- Job: the gripping end of a robot's vacuum gripper. It seals on the work and holds it up under vacuum.
- Datum: the holder's flat face, 18–22 mm across, with the cup hanging below it.
- A hollow M4 steel screw on the cup's axis holds it. The shoulder is 5.4 mm across and reaches 5 mm below the datum. The head is 10 mm across and ends 8.5 mm below. The passage is 2.5 mm.
- Lip 35 mm across. Neighbouring cups stand at 40 mm spacing, and there is 18 mm of room below the datum.
- Lifts 0.6 kg at 60 kPa below atmosphere with a safety factor of 4, and stays on the screw under 40 N.
- Takes up 4 mm of height and a 5° slant.
- Thin sheet must not shut the passage.
- Oily steel and dusty card, 5 to 60 °C.
- 100,000 a year, at €0.50 each.

Holding 0.6 kg four times over takes 23.5 N, which at 60 kPa needs a 22.4 mm opening. The waist opens to 23.9 mm.

Nitrile of 55 Shore A withstands the oil. The cup is compression moulded in one piece, since an insert would add cost.

- **Bellows:** one ridge above a conical lip gives 5 mm of travel in a height of 15.5 mm. The hollow inside the ridge is a level slot with an R1.2 upper round, so the bend is spread and does not crease at a point.
- **Lip:** it thins outward to a 0.6 mm land, so the edge yields first on a slanted face.
- **Supports:** six, on a 17 mm boss, stop the work 2 mm short of the screw head. Channels of 2 × 2 mm between them keep the air moving under thin sheet.
- **Neck:** the web is 5.5 mm thick on a 5 mm shoulder, so tightening squeezes it by a nominal 0.5 mm, whatever the torque. The 5 mm bore grips the shoulder by 0.4 mm. The 23 mm flat top covers the holder's face.

CAD program (build123d, mm):

```python
"""Large cup. It stands on its lip about the z axis: z = 0 is the lip's plane, and the holder's face, the datum, is at z = 15.5."""

from math import radians, tan
from types import SimpleNamespace
from build123d import *

LARGE = SimpleNamespace(
    height=15.5,
    neck_d=26.5,
    top_d=23,  # the flat that seals on the holder's face
    chamfer_h=1.8,
    root_z=9.5,  # where the neck meets the upper cone
    root_r=1,
    ridge_d=35,
    ridge_z=4.3,  # the lower edge of the ridge's band
    band_h=1.4,
    crown_r=0.8,  # on the band's upper edge
    under_r=0.5,  # on its lower edge
    lip_d=35,
    lip_edge=0.5,
    lip_land=0.6,  # the flat that meets the work first
    lip_angle=31,  # of the lip's back to the work
    lip_taper=2,  # degrees by which the lip thins toward its edge
    groove_r=0.6,  # outside the waist
    wall=1,  # of the return, which runs level from the ridge in to the waist
    fold_d=30,  # the hollow inside the ridge
    fold_r=1.2,  # its upper round, as large as the cone is thick: it stays an open loop when the bellows is folded
    floor_r=0.5,  # its lower round, which bends less
    ledge_d=26,  # the fold's level ceiling reaches in so far; it lands on the waist and ends the fold's closing
    roof_z=8.5,  # of the vacuum chamber
    roof_r=1,
    bore_d=5,
    thread_d=4,  # ISO metric M4, with a passage of 2.5, tightened to 0.6 N m
    shoulder_d=5.4,  # the bore grips it by 0.4
    shoulder_l=5,
    head_d=10,  # 3.5 high, so 2 behind the supports, where no work can shut its passage
    seat_r=0.5,
    stroke=5,  # the supports' faces stand at this height, so the stroke ends when the work lands on them
    supports=6,  # bear the work, and grip it against sliding
    support_d=17,
    support_r=0.5,
    channel_w=2,  # air way between two supports
    channel_h=2,
    place=(0, 0, 0),
)
ROOF_ANGLE = 30  # from the ledge up to the roof
SQUEEZE = 0.5  # the web round the bore is this much thicker than the shoulder is long: 9% of the web
HEAD_PLAY = 0.4  # the seat is this much wider than the screw's head
LEAD_IN = 0.2  # the bore's chamfer begins this far outside the shoulder


def inward(point, angle, z):
    """The point (r, z) at that height on a cone that rises inward from the given point at that angle."""
    return point[0] - (z - point[1]) / tan(radians(angle)), z


def corners(cup):
    """The corners (r, z) of the section before they are rounded: from the fold's floor round the lip, up the outside and back."""
    land = (cup.lip_d / 2 - cup.lip_land, 0)
    edge = (cup.lip_d / 2, cup.lip_edge)
    floor_z = cup.ridge_z + cup.wall
    ledge = (cup.ledge_d / 2, floor_z + cup.floor_r + cup.fold_r)
    return {
        "fold floor": (cup.fold_d / 2 - cup.floor_r, floor_z),
        "waist": inward(land, cup.lip_angle - cup.lip_taper, floor_z),
        "land": land,
        "tip": (cup.lip_d / 2, 0),
        "edge": edge,
        "groove": inward(edge, cup.lip_angle, cup.ridge_z),
        "under": (cup.ridge_d / 2, cup.ridge_z),
        "crown": (cup.ridge_d / 2, cup.ridge_z + cup.band_h),
        "root": (cup.neck_d / 2, cup.root_z),
        "chamfer": (cup.neck_d / 2, cup.height - cup.chamfer_h),
        "top": (cup.top_d / 2, cup.height),
        "top centre": (0, cup.height),
        "roof centre": (0, cup.roof_z),
        "roof": inward(ledge, ROOF_ANGLE, cup.roof_z),
        "ledge": ledge,
        "fold ceiling": (cup.fold_d / 2 - cup.fold_r, ledge[1]),
    }


def rim(part, d, z):
    """The circular edge of that diameter at that height."""
    return part.edges().filter_by(GeomType.CIRCLE).filter_by(lambda e: abs(2 * e.radius - d) + abs(e.arc_center.Z - z) < 0.01)


cup = LARGE

at = corners(cup)
radii = {"waist": cup.groove_r + cup.wall, "groove": cup.groove_r, "under": cup.under_r, "crown": cup.crown_r,
         "root": cup.root_r, "roof": cup.roof_r, "ledge": cup.roof_r}
seat_d = cup.head_d + HEAD_PLAY
seat_z = cup.height - cup.shoulder_l - SQUEEZE
with BuildPart() as body:
    # Neck, bellows and lip; the wall bends at the neck's root, the ridge and the waist
    with BuildSketch(Plane.XZ) as section:
        with BuildLine():
            Polyline(*at.values())
            upper = JernArc(at["fold ceiling"], (1, 0), cup.fold_r, -90)
            TangentArc(upper @ 1, at["fold floor"], tangent=upper % 1)
        make_face()
        for corner, radius in radii.items():
            fillet(section.vertices().sort_by_distance(at[corner])[0], radius)
    revolve(axis=Axis.Z)

    # Support boss under the roof, which passes through the waist and meets the work
    with BuildSketch(Plane.XY.offset(cup.stroke)):
        Circle(cup.support_d / 2)
    extrude(amount=cup.roof_z - cup.stroke)
    fillet(rim(body, cup.support_d, cup.stroke) + rim(body, cup.support_d, cup.roof_z), cup.support_r)

    # Vacuum port
    with Locations((0, 0, cup.height)):
        Hole(cup.bore_d / 2)

    # Seat for the screw's head, with a lead-in for its shoulder
    with BuildSketch(Plane.XY.offset(cup.stroke)):
        Circle(seat_d / 2)
    extrude(amount=seat_z - cup.stroke, mode=Mode.SUBTRACT)
    fillet(rim(body, seat_d, seat_z) + rim(body, seat_d, cup.stroke), cup.seat_r)
    chamfer(rim(body, cup.bore_d, seat_z), (cup.shoulder_d - cup.bore_d) / 2 + LEAD_IN)

    # Channels part the boss's face into supports, and let the air by when the work lies on them
    with BuildSketch(Plane.XY.offset(cup.stroke)):
        with PolarLocations((seat_d + cup.support_d) / 4, cup.supports):
            Rectangle((cup.support_d - seat_d) / 2 + cup.channel_w / 2, cup.channel_w)
    extrude(amount=cup.channel_h, mode=Mode.SUBTRACT)

result = body.part
```
